- Holds a plug-in camera in its socket. Crews work it by hand, with gloves on, and it must not shake loose.
- Datum: the socket's axis; the screw points straight at it. The socket's ring is 32 mm across outside, with a 20 mm bore.
- Through the ring's wall runs an M4 thread, with a pocket 4.55 mm wide and 1.5 mm deep at the outer end for an O-ring 2.8 × 1.
- The camera's spindle fills the bore. It has a conical seat, 3.4 mm wide at the surface and 60 degrees included, which lies 0.2 mm off the screw's line so that the screw can pull the spindle home.
- Socket and spindle are of stainless steel 316.
- The spindle's face seal needs 130 N to close.
- Finger torque: 0.15 N m. Under water to 5 m.
- 300 a year.

Fingers give 0.15 N m, and that has to close a seal that wants 130 N. On a greased M4 thread it makes 0.15 / (0.2 × 0.004) = 190 N along the screw. A tip with the seat's 30 degree flank turns that into about 240 N along the spindle, friction included.

The tip reaches to 8 mm from the axis, 2 mm into the spindle, with a blunt end 0.7 mm across. Behind the thread a 3 mm neck carries the O-ring. In its 4.55 mm pocket the cord is squeezed by 22 %, which seals the thread and brakes the screw against shaking.

The head is a 9 mm collar that covers the pocket, with a wing 3 mm thick and 4.3 mm high milled on it for gloved fingers. It is turned from 316 bar and passivated, as it lives in sewage. Socket and spindle are of 316 too, which galls on itself when dry. The 0.2 then becomes about 0.3, which leaves 125 N along the screw and about 120 N on the spindle, too little for the seal. So thread and cone get a water-resistant anti-seize grease that suits the O-ring before the screw first goes in, and again whenever they have been washed dry.

The part in CadQuery (millimetres):

```python
"""Lock screw. M4 wing screw. At 0.15 N m its cone draws the spindle home with 240 N, against 130 of the face seal; an O-ring round its neck brakes it and seals its thread.
The origin is the middle of the blunt tip, 8 mm from the socket's axis; Z runs outward along the screw, to the wing."""

from math import radians, tan
import cadquery as cq

SOCKET_D = 20
LOCK_TIP = 8
WING_T = 3
WING_AT = 9.7
LOCK_CONE, LOCK_SEAT_D, LOCK_DRAW = tan(radians(30)), 3.4, 0.2  # the seat lies that far ahead of the screw
LOCK_TIP_R = LOCK_SEAT_D / 2 - LOCK_DRAW - (SOCKET_D / 2 - LOCK_TIP) * LOCK_CONE
LOCK_SCREW = [(0, 0), (LOCK_TIP_R, 0), (2, (2 - LOCK_TIP_R) / LOCK_CONE), (2, 6.5), (1.5, 6.5), (1.5, 8.2), (4.5, 8.2), (4.5, 13), (3.5, 14), (0, 14)]

piece = cq.Workplane("XZ").polyline(LOCK_SCREW).close().revolve(360, (0, 0), (0, 1))

wing_sides = (
    cq.Workplane("XY")
    .workplane(offset=WING_AT)
    .pushPoints([(0, s * (5 + WING_T / 2) / 2) for s in (1, -1)])
    .rect(10, 5 - WING_T / 2)
    .extrude(5)
)

result = piece.cut(wing_sides)
```
